Four thousand a year are needed of the lever that keeps a spoke nipple wrench in line with the spoke and forms one of its two jaws. Measure from the pivot, tail along +x, z up from the back: a 3.3 mm square nipple is gripped around x = -23, its axis parallel to x at y = 2.05, z = 10, and its 2 mm spoke runs on along that axis, to be entered from the -y side. The other lever has a boss of 10.7 mm radius at z = 4 to 7, its lower edge chamfered by 0.8 mm, and a tail reaching x = 60; the pivot pin has an 8 mm stem, to be spread at the back; a screw with a 3.2 mm domed tip pushes the tail near x = 49, z = 3.5, leaning 11 degrees from square; a 5.5 mm spring presses at x = -19.3, z = 3.8, seated at y = 8.7. The jaw takes 1,550 N and the screw 750 N, in damp workshops.

The spoke has to be held far from the nipple to stop the wrench tipping, so the tail runs past the other lever into an upright disc, 4.8 mm thick, at x = 67.8. Its 7 mm slot opens toward -y and ends in a 2.5 mm notch, 0.2 mm beyond the spoke.

With jaw, body and disc at different heights, a forging in C45 saves most of the steel that a block would waste. The widest outline lies at z = 5.7, so the dies part in one plane. Hardening to 44 HRC protects the jaw and the screw's contact. The steel is left bare, so it must be kept oiled against the damp.

The jaw face is plain, at y = 3.7: the nipple's axis plus half its width. The eye under the other boss is 4 mm thick. A 1 mm root radius and 4.3 mm corners join it to the body. Its 8 mm hole is countersunk to 11 mm for the spread stem.

A 5 mm spot face, cut at 11 degrees, meets the screw squarely. The spring has a 6 mm pocket.

The part in CadQuery (millimetres):

```python
"""Long lever."""

import cadquery as cq
from math import cos, radians, sin, sqrt, tan

NIPPLE = 3.3
SPOKE_D = 2
THICK = 7
MID = THICK / 2  # the screw's axis
LONG_PARTING = 5.7  # the long lever is widest here, guide and all, so that its dies part in one plane
DRAFT = 5
EDGE_R = 1.2
ROOT_R = 1.5
STOCK = 1.7  # forged on the inner edges, which are milled
STOCK_BLEND = 2
NOSE = -25.5
JAW_TOP = 13
JAW_TOP_R = 0.5
JAW_BACK = -16
HEEL_Y = 13.5  # where the jaw's back turns toward the nose
HEEL_R = 3
JAW_FACE = 3.7
GRIP_Z = (THICK + JAW_TOP) / 2  # the nipple's axis
LAND_ANGLE = 11
BOSS_R = 10.7
BOSS_FLAT = -10.2
WEB_R = 4.3  # inside corners beside the long lever's eye
LAP_Z = 4  # the lap faces: the long lever's eye lies below and takes more of the jaws' twist
LONG_LAP_R = 11  # this lever's recess for the other's boss
LONG_ROOT = 1  # radius at the foot of that recess
LONG_EDGE = 1.3
EDGE_END = 61  # the milled inner edges have run out here
BREAK = 0.5  # chamfer along the long lever's recess and inner edge
SPOT_D = 5  # spot face for the screw's tip, square to the screw when a nipple is gripped
SPOT_X = 48.5
SPOT_DEPTH = 0.4
GUIDE_X = 67.8
GUIDE_Y = 0.4
GUIDE_R = 9.8
GUIDE_THICK = 4.8
GUIDE_DRAFT = 3
GUIDE_FOOT = -0.3  # the disc is cut off level with the back
GUIDE_FACE = GUIDE_X - GUIDE_THICK / 2
GUIDE_ROOT = GUIDE_FACE + 0.2  # the tail's fillets run out just inside the disc
BEVEL = [(56, 1, 0.5), (GUIDE_FACE, 4.2, 0), (GUIDE_FACE, 2.6, 5)]  # corners of the bevel under the tail's inner edge
SLOT_W = 7
SLOT_END = 2.5
NOTCH_W = 2.5  # in the slot's end: it holds a spoke of up to 2.3 in line with the nipple
NOTCH_END = JAW_FACE - NIPPLE / 2 + SPOKE_D / 2 + 0.2
PRONG_Y = -4.7  # centre of the upper prong's rounded tip
PRONG_R = 2.6
SWELL = [(0, 1.5, 0), (NOSE, 1.5, 2.2), (-24.8, 10.4, 10), (-14, 18.9, 40), (-1.5, 25.8, 18)]
LONG_TAIL = [(29.5, 12.8, 60), (72, 9.9, 2), (72, -1.5, 2), (GUIDE_ROOT, -1.5, 2), (GUIDE_ROOT, 2.5, ROOT_R), (51, -0.4, 20), (0, -0.4, 0)]
STEM_D = 8
SINK_D = 11  # countersink in the back
SPRING_X = -19.3
SPRING_Z = 3.8
POCKET_D = 6  # drawn with a flat floor, though a twist drill makes it
POCKET_DEPTH = 5


def rounded_polygon(points, corners, disc=0):
    """A polygon, joined to a disc about the origin if one is given, with the corners (x, y, radius) rounded in turn."""
    sketch = cq.Sketch().polygon(points + points[:1])
    if disc:
        sketch = sketch.circle(disc).clean()
    for x, y, r in corners:
        if r:
            sketch = sketch.reset().vertices(cq.selectors.NearestToPointSelector((x, y, 0))).fillet(r)
    return sketch.reset()


def front_waste():
    """The space over the front face, between the jaw and the guide. It is drawn at its top, where the draft has widened it."""
    grow = JAW_TOP * tan(radians(DRAFT))
    far, out = GUIDE_FACE + 0.3 + grow, 2 * HEEL_Y + grow
    x, y = JAW_BACK - grow, HEEL_Y - grow * tan(radians(22.5))
    plan = rounded_polygon([(x, -out), (far, -out), (far, out), (x + y - out, out), (x, y)], [(x, y, HEEL_R - grow)])
    return (
        cq.Workplane(origin=(0, 0, THICK + JAW_TOP))
        .placeSketch(plan)
        .extrude(-JAW_TOP, taper=DRAFT)
        .faces("<Z").edges().fillet(ROOT_R)
    )


def bevel_waste():
    a, b, c = (cq.Vector(*p) for p in BEVEL)
    below = cq.Workplane(cq.Plane(a, b - a, (b - a).cross(c - a))).rect(8 * GUIDE_R, 8 * GUIDE_R).extrude(8 * GUIDE_R)
    return (
        cq.Workplane(origin=(GUIDE_ROOT - GUIDE_R, 0, 0))
        .box(2 * GUIDE_R, 2 * GUIDE_R, 2 * GUIDE_R)
        .intersect(below)
        .faces(">X").edges(">Y").fillet(ROOT_R)
    )


def forged_lever():
    """A lever as it leaves the dies: drafted both ways from the parting line, with the jaw standing on its front face."""
    corners = SWELL + LONG_TAIL
    boss = BOSS_R + STOCK
    blends = [(-boss, SWELL[0][1], STOCK_BLEND), (boss, LONG_TAIL[-1][1], STOCK_BLEND)]
    outline = rounded_polygon([c[:2] for c in corners[::-1]], blends + corners, boss)
    plan = cq.Workplane(origin=(0, 0, LONG_PARTING)).placeSketch(outline)
    lever = (
        plan.extrude(JAW_TOP - LONG_PARTING, taper=DRAFT)
        .union(plan.extrude(-LONG_PARTING, taper=DRAFT))
        .cut(front_waste())
        .cut(bevel_waste())
    )
    back = lever.faces("<Z").edges().vals()
    front = lever.edges("%CIRCLE").filter(lambda e: e.Center().x > 0 and abs(e.Center().z - THICK) < 0.001).vals()
    lever = lever.newObject(back + front).fillet(EDGE_R)
    return lever.faces(">Z").faces("<X").edges().fillet(JAW_TOP_R)


def forged_guide():
    """The guide disc, grown by its edge radius from a sharp core: round above the parting line and drafted both ways.
    Below, the prong is a flatter arc and the rest is as full as the tail."""
    a, lean = radians(DRAFT), tan(radians(GUIDE_DRAFT))
    r, foot = GUIDE_R - EDGE_R, GUIDE_FOOT + EDGE_R
    y, z = r * cos(a), GRIP_Z + r * sin(a)
    wide = y + (z - LONG_PARTING) * tan(a)
    flank = [(GUIDE_THICK / 2 - EDGE_R - abs(h - LONG_PARTING) * lean, h) for h in (0, LONG_PARTING, GRIP_Z + GUIDE_R)]
    right, left = cq.Vector(0, y, z), cq.Vector(0, -y, z)
    wide_right, wide_left = cq.Vector(0, wide, LONG_PARTING), cq.Vector(0, -wide, LONG_PARTING)
    bottom, corner = cq.Vector(0, 0, foot), cq.Vector(0, wide - LONG_PARTING * tan(a), foot)
    outline = cq.Wire.assembleEdges([
        cq.Edge.makeThreePointArc(right, cq.Vector(0, 0, GRIP_Z + r), left),
        cq.Edge.makeLine(left, wide_left),
        cq.Edge.makeTangentArc(bottom, cq.Vector(0, -1, 0), wide_left),
        cq.Edge.makeLine(bottom, corner),
        cq.Edge.makeLine(corner, wide_right),
        cq.Edge.makeLine(wide_right, right),
    ])
    flanks = (
        cq.Workplane("XZ")
        .polyline(flank + [(-x, h) for x, h in flank[::-1]])
        .close()
        .extrude(2 * GUIDE_R, both=True)
    )
    core = (
        cq.Workplane("YZ")
        .add(outline)
        .toPending()
        .extrude(GUIDE_THICK, both=True)
        .intersect(flanks)
        .solids()
    )
    return (
        core.shell(EDGE_R)
        .union(core)
        .split(cq.Face.makePlane())
        .solids(">Z")
        .translate((GUIDE_X, GUIDE_Y, 0))
    )


def forged_long_lever():
    beyond = cq.Workplane("YZ", origin=(GUIDE_X, 0, 0)).rect(4 * GUIDE_R, 4 * GUIDE_R).extrude(GUIDE_R)
    return forged_lever().cut(beyond).union(forged_guide())


def boss_waste():
    """What is milled off the forging's inner side, to leave the jaw face, the boss and the tail's inner edge."""
    tip = NOSE - 1
    return (
        cq.Workplane()
        .moveTo(tip, JAW_FACE)
        .lineTo(BOSS_FLAT, JAW_FACE)
        .lineTo(BOSS_FLAT, -sqrt(BOSS_R**2 - BOSS_FLAT**2))
        .threePointArc((0, -BOSS_R), (sqrt(BOSS_R**2 - LONG_EDGE**2), LONG_EDGE))
        .lineTo(EDGE_END, LONG_EDGE)
        .lineTo(EDGE_END, -2 * BOSS_R)
        .lineTo(tip, -2 * BOSS_R)
        .close()
        .extrude(JAW_TOP)
        .edges("|Z")
        .edges(cq.selectors.BoxSelector((BOSS_FLAT - 1, 0, 0), (BOSS_R + 1, JAW_FACE + 1, JAW_TOP)))
        .fillet(WEB_R)
    )


def lap_waste():
    """The same in that half of the thickness which is recessed for the other lever's boss."""
    tip = NOSE - 1
    return (
        cq.Workplane(origin=(0, 0, LAP_Z))
        .moveTo(tip, JAW_FACE)
        .lineTo(-sqrt(LONG_LAP_R**2 - JAW_FACE**2), JAW_FACE)
        .threePointArc((0, LONG_LAP_R), (sqrt(LONG_LAP_R**2 - LONG_EDGE**2), LONG_EDGE))
        .lineTo(EDGE_END, LONG_EDGE)
        .lineTo(EDGE_END, -2 * BOSS_R)
        .lineTo(tip, -2 * BOSS_R)
        .close()
        .extrude(JAW_TOP)
        .faces("<Z").edges().fillet(LONG_ROOT)
    )


lever = forged_long_lever().cut(boss_waste()).cut(lap_waste())

# chamfer along the recess and the inner edge
lever = lever.cut(cq.Solid.makeCone(LONG_LAP_R, LONG_LAP_R + BREAK, BREAK, pnt=cq.Vector(0, 0, THICK - BREAK)))
lever = lever.cut(
    cq.Workplane("YZ")
    .polyline([(LONG_EDGE, THICK - BREAK), (LONG_EDGE + BREAK, THICK), (LONG_EDGE, THICK)])
    .close()
    .extrude(EDGE_END)
)

# the eye, countersunk from the back
lever = lever.copyWorkplane(cq.Workplane("YX")).cskHole(STEM_D, SINK_D, 90)

# spring pocket
lever = lever.cut(
    cq.Workplane("XZ", origin=(SPRING_X, JAW_FACE, SPRING_Z)).circle(POCKET_D / 2).extrude(-POCKET_DEPTH)
)

# spot face for the screw
screw = cq.Plane((SPOT_X, LONG_EDGE, MID), (0, 0, 1), (sin(radians(LAND_ANGLE)), cos(radians(LAND_ANGLE)), 0))
lever = lever.cut(cq.Workplane(screw).workplane(offset=SPOT_DEPTH).circle(SPOT_D / 2).extrude(-SPOT_D))

# the guide's slot and notch
for end, z, width in ((SLOT_END, THICK + SLOT_W / 2, SLOT_W), (NOTCH_END, GRIP_Z, NOTCH_W)):
    lever = lever.cut(
        cq.Workplane(origin=(GUIDE_X, end - 2 * GUIDE_R, z))
        .box(2 * GUIDE_THICK, 2 * GUIDE_R, width, centered=(True, False, True))
    )

# the upper prong's rounded tip
lever = lever.cut(
    cq.Workplane(origin=(GUIDE_X, PRONG_Y, THICK + SLOT_W))
    .moveTo(-GUIDE_THICK, 0)
    .lineTo(-PRONG_R, 0)
    .threePointArc((0, -PRONG_R), (PRONG_R, 0))
    .lineTo(GUIDE_THICK, 0)
    .lineTo(GUIDE_THICK, -GUIDE_R)
    .lineTo(-GUIDE_THICK, -GUIDE_R)
    .close()
    .extrude(GUIDE_R)
)

result = lever
```
